- One side of a small camera head hangs on a servo's round horn. This part is the horn's bearing and keeps weight and knocks off the servo's spline.
- Datum: the tilt axis; distances are forward/back and up/down from it.
- Horn: 12.9 mm across, turning slowly through 120°.
- The part closes a 3 mm deep recess in the side of a yoke. The yoke spans 16 mm forward, 10 mm back and 13 mm up, with its upper corners rounded to 9 mm in front and 5 mm behind. The recess has a ledge 12 mm below the axis, broken by the servo's pocket for 6.3 mm either way from the axis.
- The yoke has two M3 threads, 11 mm forward of the axis: one 7 mm below it, one 4.5 mm above.
- The head's cheek swings past 0.6 mm outside the yoke's face.
- Load: 30 N radially, half of a dog's paw on the head.
- No one will oil it. 50 a year.

A bearing that is never oiled and turns slowly suits acetal. The part is flat, so it is cut by laser from 3 mm sheet, which fills the recess flush.

A laser-cut hole is not round enough for a bearing, so the hole is cut small and reamed to 13 mm in a jig. That leaves 0.1 mm for the 12.9 mm horn. The pressure is 30 N / (12.9 x 3) = 0.8 MPa, low for acetal.

The cheek passes at 0.6 mm, so no screw head may stand out. Both M3 holes are countersunk.

The outline follows the yoke, 26 x 25 mm, with the two upper corners rounded. Its lower edge stands on the recess's ledge in front of the servo's pocket and behind it, which takes the downward load and spares the screws. Between them the 5.5 mm of plate under the hole bridges 12.6 mm: 30 N x 12.6 / 4 = 95 N mm, which bends it at 6 MPa, about a tenth of acetal's strength. Behind the bearing hole 3.5 mm of material is left.

The part in FreeCAD (millimetres):

```python
"""Tilt plate. Closes the yoke's left side. It is the bearing of the servo's round horn, and takes the head's weight and knocks off the spline.

The tilt axis is at x = 26, y = 250; x runs to the rear, y up and z out of the yoke."""

import math

import FreeCAD as App
import Part
from FreeCAD import Vector

CLEAR_M3 = 3.4
TILT_Y = 26
TILT_Z = 250
YOKE_FRONT = 10
YOKE_REAR = 36
HORN_D = 13
PLATE_T, PLATE_Z, PLATE_SCREWS = 3, 238, ((15, 243), (15, 254.5))


def posts(d, spots, z0, z1):
    """Upright bosses, or holes."""
    return [Part.makeCylinder(d / 2, z1 - z0, Vector(x, y, z0)) for x, y in spots]


def rounded(left, right, low, high, radii):
    """A rectangle with its own radius at each corner: lower left, lower right, upper right, upper left."""
    corners = [Vector(left, low, 0), Vector(right, low, 0), Vector(right, high, 0), Vector(left, high, 0)]
    edges = []
    for i, r in enumerate(radii):
        corner = corners[i]
        following = corners[(i + 1) % 4]
        back = (corners[i - 1] - corner).normalize()
        ahead = (following - corner).normalize()
        end = corner + ahead * r
        if r:
            middle = corner + (back + ahead) * (r * (1 - math.sqrt(0.5)))
            edges.append(Part.Arc(corner + back * r, middle, end).toShape())
        edges.append(Part.LineSegment(end, following - ahead * radii[(i + 1) % 4]).toShape())
    return Part.Face(Part.Wire(edges))


def yoke_outline(low):
    return rounded(YOKE_FRONT, YOKE_REAR, low, TILT_Z + 13, (0, 0, 5, 9))


SINK_D = 6.7  # for an M3 countersunk head

part = yoke_outline(PLATE_Z).extrude(Vector(0, 0, PLATE_T))
holes = posts(HORN_D, [(TILT_Y, TILT_Z)], 0, PLATE_T)
holes += posts(CLEAR_M3, PLATE_SCREWS, 0, PLATE_T)
sink_depth = (SINK_D - CLEAR_M3) / 2
for x, y in PLATE_SCREWS:
    holes.append(Part.makeCone(CLEAR_M3 / 2, SINK_D / 2, sink_depth, Vector(x, y, PLATE_T - sink_depth)))
for hole in holes:
    part = part.cut(hole)

result = part.removeSplitter()
Part.show(result)
```
